Each of the two fingers in a rail-gripping claw swings through 100° on a pin, so twenty pins a year are wanted. The finger's root is PETG, 15.8 mm wide, and turns between two PETG posts, each 7.9 mm thick, whose outer faces are 32 mm apart. All three bores are reamed in line and may be up to 4 mm.

The hook loads the pivot with at most 8.5 N across the pin, and a lock 18 mm to one side of the finger's middle adds a twist of about 105 N mm. The finger snaps shut from a light spring, so friction must stay low without oil. The pin must not creep out sideways, yet must come out when a finger is changed.

The finger has only a light spring to throw it, so I want a smooth metal journal that runs dry in PETG: C360 brass rod, turned. It is 2.9 mm in diameter for bores reamed to 3.0. Over the finger's width the pressure is 8.5/(2.9 × 15.8) = 0.19 MPa, and the twist adds 6 × 105/(2.9 × 15.8²) = 0.87 MPa at the edges, still low.

The length is 32 mm, flush with the posts. Both ends are tapped M2, and a screw head wider than the bore keeps the pin in from each side; with one screw out, it slides free.

The threads are 5 mm deep and the drill stops at 6.5 mm. The pin is sheared where post meets finger, about 8 mm in, so it is solid there. With the posts' middles 24 mm apart, the worse side sees (8.5/2 + 105/24)/6.6 mm² = 1.3 MPa. A 0.1 mm chamfer leaves enough end face around the thread.

The model, in OpenSCAD:

```openscad
// Pivot pin.

$fn = 96;

M2 = 2;
M2_CORE = 1.6;
M2_TAP = 5;
M2_DRILL = 6.5;
SLIDER_W = 32;
PIVOT_D = 2.9;
PIVOT_EDGE = 0.1;
eps = 0.01;

length = SLIDER_W;
d = PIVOT_D;
edge = PIVOT_EDGE;

// A hole from the origin upward.
module bore(d, depth) {
    translate([0, 0, -eps])
        cylinder(d = d, h = depth + eps);
}

module tapped_hole() {
    bore(M2, M2_TAP);
    bore(M2_CORE, M2_DRILL);
}

// A cylinder with both ends chamfered.
module pin(d, length, edge) {
    rotate_extrude()
        polygon([
            [0, 0],
            [d / 2 - edge, 0],
            [d / 2, edge],
            [d / 2, length - edge],
            [d / 2 - edge, length],
            [0, length]
        ]);
}

difference() {
    pin(d, length, edge);
    tapped_hole();
    translate([0, 0, length])
        mirror([0, 0, 1])
            tapped_hole();
}
```
